The end piece of a small robot's arm holds a distance sensor and whatever pupils bolt on, up to 50 g. Origin: middle of its front face; x to the robot's left, y rearward, z up.

Four links carry it on 3 mm push rivets, with legs for 3.3 mm holes, at y 7, z ±9.5. The left links' inner faces lie at x 18.3, with 0.5 mm washers; the right ones' at x −21.5, with 3.5 mm spacers. The pivots on both sides must be in line, or the arm binds.

The sensor's board lies on the front face, held by two M3 screws at x ±8, z −12, and covers nearly everything below z −8. Its lead is tied down on the right side at y 8, z 0. Pupils' parts use M3 screws at multiples of 8 mm. When the arm is down a cross-piece passes above, so stay below z 18. Its left side, at x 16.8 to 18.3, then hangs down to z 15 at y 12, so the left flange's upper rear corner must keep clear of it.

Indoor use, 3,000 a year.

A front plate with a flange on each side gives the sensor its face and the links their pivots. It is a channel of 1.5 mm aluminium 5052-H32, laser-cut, folded and painted white.

It is 35 mm wide outside, which leaves 0.8 mm on the left for the washers and 4 mm on the right for the spacers. It is 32 mm high, so its top at z 16 stays under the cross-piece. The flanges are 12 mm deep, with corners rounded to 5 mm: this clears the cross-piece's left side by about 1 mm, where a square corner would hit it.

The pivot holes start only about 2 mm behind the bends, where folding could pull them out of shape. They are drilled in a jig afterwards, which also brings left and right into line.

The front has 4 mm holes at x ±8, z ±12: the lower two hold the sensor, the upper two are for attachments, 16 mm apart. Two more holes and two 4.2 mm slots lie between them. A pair of small slots in the right flange takes the cable tie.

The model, in CadQuery:

```python
"""Head. Origin in the middle of its front face."""

import cadquery as cq

T = 1.5
BEND_R = 1.5
BEND = BEND_R + T  # outer radius
GRID = 8  # pitch of the accessory holes
GRID_HOLE = 4.2
PIVOT_HOLE = 3.3
TIE_SPAN, TIE_SLOT = 4.4, (2, 3.5)  # a tie draws the sonar's lead down on the web between two slots
TURRET_W = 35
PIVOT_PITCH = 19
HEAD_H, HEAD_DEPTH, HEAD_SETBACK = 32, 12, 7
HEAD_ROW, HEAD_HOLE = 12, 4
HEAD_TIE_Y = 8  # in the right flange, between the pivots
HEAD_SLOT_X, HEAD_SLOT_L = 6.8, 9.4
SIDES = (1, -1)  # upper, lower pivots


def channel(width, height, length):
    """A folded U whose back lies on y = 0, centred along z."""
    outside = (
        cq.Workplane("XY")
        .box(width, height, length, centered=(True, False, True))
        .edges("|Z and <Y")
        .fillet(BEND)
    )
    inside = (
        cq.Workplane("XY", origin=(0, T, 0))
        .box(width - 2 * T, height, length, centered=(True, False, True))
        .edges("|Z and <Y")
        .fillet(BEND_R)
    )
    return outside.cut(inside)


def tie_slots():
    """For a cable tie round a lead that runs along y."""
    pitch = TIE_SPAN + TIE_SLOT[0]
    return (
        cq.Sketch()
        .push([(0, s * pitch / 2) for s in SIDES])
        .rect(TIE_SLOT[1], TIE_SLOT[0])
        .reset()
        .vertices()
        .fillet(0.4)
    )


head = channel(TURRET_W, HEAD_DEPTH, HEAD_H).edges("|X and >Y").fillet(5)

face_holes = (
    cq.Workplane("XZ")
    .rarray(2 * GRID, 2 * HEAD_ROW, 2, 2)
    .circle(HEAD_HOLE / 2)
    .pushPoints([(0, s * GRID) for s in SIDES])
    .circle(HEAD_HOLE / 2)
    .pushPoints([(s * HEAD_SLOT_X, 0) for s in SIDES])
    .slot2D(HEAD_SLOT_L, GRID_HOLE)
    .extrude(-T)
)
pivot_holes = (
    cq.Workplane("YZ")
    .pushPoints([(HEAD_SETBACK, s * PIVOT_PITCH / 2) for s in SIDES])
    .circle(PIVOT_HOLE / 2)
    .extrude(TURRET_W, both=True)
)
tie_holes = (
    cq.Workplane("YZ", origin=(-TURRET_W / 2, HEAD_TIE_Y, 0))
    .placeSketch(tie_slots())
    .extrude(T)
)

result = head.cut(face_holes).cut(pivot_holes).cut(tie_holes)
```
